A walk-behind glass lifter carries its front axle on two brackets ahead of the chassis. This wall closes the chassis and passes the axle's load into it. Heights are from the base plate's top face, sideways sizes from the centreline.

- Stands on the base plate, between side panels whose inner faces are 463.8 mm apart.
- Two brackets, each 25.4 mm thick, butt against its front face. Their inner faces are 137 mm to each side, and their tops 207 mm up.
- The axle runs 215 mm ahead of the front face. One bracket may bring 22 kN upward.
- Battery cases begin 21.5 mm behind the front face and may be 2 mm oversize.
- Hoses cross above it, 240 mm up.
- Outdoor use; 200 a year.

The axle pushes each bracket up from 215 mm ahead, so the bracket's upper part presses back on the wall while its lower part pulls. I use one plain rectangle of S355, laser cut, because every neighbour can be welded to its faces or edges.

It is 463.8 mm wide, to meet both side panels, and 236.9 mm high. That leaves 30 mm above the brackets for the weld to run round their tops, and stays under the hoses.

Between a bracket's outer face and the side panel lie 69.5 mm of unsupported plate. Thin sheet would dish there, so the wall is 15.88 mm thick. This still leaves 5.6 mm to the batteries, or 3.6 if their cases are oversize. There are no holes to weaken it, and no edge needs machining.

CAD program (CadQuery, mm):

```python
"""Front wall. X runs sideways from the centreline and Y up from the ground, with the base plate's top face at Y = 173.1; Z runs forward, from the wall's rear face to its front face."""

import cadquery as cq

T16 = 15.88
T25 = 25.4
T38 = 38.1
T152 = 152.4
MAST_HALF = 70
BODY_HALF = MAST_HALF + T25 + T152
BODY_IN = BODY_HALF - T16
BELLY = 135
FLOOR = BELLY + T38
FRONT_WALL_TOP = 410

result = (
    cq.Workplane("XY", origin=(0, FLOOR, 0))
    .box(2 * BODY_IN, FRONT_WALL_TOP - FLOOR, T16, centered=(True, False, False))
)
```
